When an ROV is lifted at an angle, its tether post is pulled sideways. We need a piece that hands this pull to the float round the post.

Take z = 0 at the shoulder on the post where the piece rests. The shoulder is 63.5 mm across; above it the post is 59.94 mm. A collar's underside lies at z = 90. The float's sleeve is a plastic skin over foam, and narrows upward: 100.7 mm across at z = 0 and 98.0 mm at z = 60. Its rim is rounded from there to the float's top at z = 76. The skin is moulded, and its sizes can be 1% out either way.

At assembly the float is lowered over the post, before the collar goes on, and must find its own way. The side force here reaches 5.6 kN. It all lies in sea water. One per vehicle, twelve a year.

The bush fills the gap between steel post and soft float, so it should spread the force and not corrode. I turn it from acetal, which needs no tool at twelve a year.

The bore is 60.1 mm, a sliding fit on the post, and the foot rests on the post's shoulder. Up to z = 60 the outside follows the sleeve's taper, 1 mm smaller across: from 99.7 to 97 mm for a sleeve of nominal size. With 0.5 mm free all round, the float comes down without jamming and still bears along the whole 60 mm: 5,600 / (98 x 60) = 0.95 MPa.

A sleeve that is moulded 1% small is only 97.0 mm across at z = 60. A bush for the nominal sleeve would have nothing free there, and the float could jam on it. So I turn each bush to its own float. The sleeve is measured at z = 0 and z = 60, which lie 292 and 352 mm above the float's underside, and both sizes go into the program in place of the nominal ones; it takes off the 1 mm. Bush and float then stay a pair.

Above that the bush narrows to 86 mm, with a rounded edge, and guides the sleeve as the float is lowered. It is 89.7 mm long, so 0.3 mm stays free under the collar.

The part in CadQuery (millimetres):

```python
"""Post bush. It lies in the float's sleeve, and hands the tether's side pull to the float."""

import cadquery as cq

TETHER_HOLE = 96
COLLAR_Z = 1140
POST_NECK = 60
POST_BUSH_Z = 1050
# The sleeve's diameters at z = 0 and z = 60: nominal here, to be replaced by those measured in the bush's own float
SLEEVE_FOOT_D = 100.7
SLEEVE_TOP_D = 98.0
SLEEVE_GAP = 1  # on the diameter

POST_BUSH_L = COLLAR_Z - POST_BUSH_Z - 0.3

bush = (
    cq.Workplane("XZ")
    .polyline([
        ((POST_NECK + 0.1) / 2, 0),
        ((SLEEVE_FOOT_D - SLEEVE_GAP) / 2, 0),
        ((SLEEVE_TOP_D - SLEEVE_GAP) / 2, 60),
        ((TETHER_HOLE - 10) / 2, POST_BUSH_L),
        ((POST_NECK + 0.1) / 2, POST_BUSH_L),
    ])
    .close()
    .revolve(360, (0, 0, 0), (0, 1, 0))
)
bush = bush.faces("<Z").edges(cq.selectors.RadiusNthSelector(-1)).fillet(1)
bush = bush.faces(">Z").edges(cq.selectors.RadiusNthSelector(-1)).fillet(2)

result = bush
```
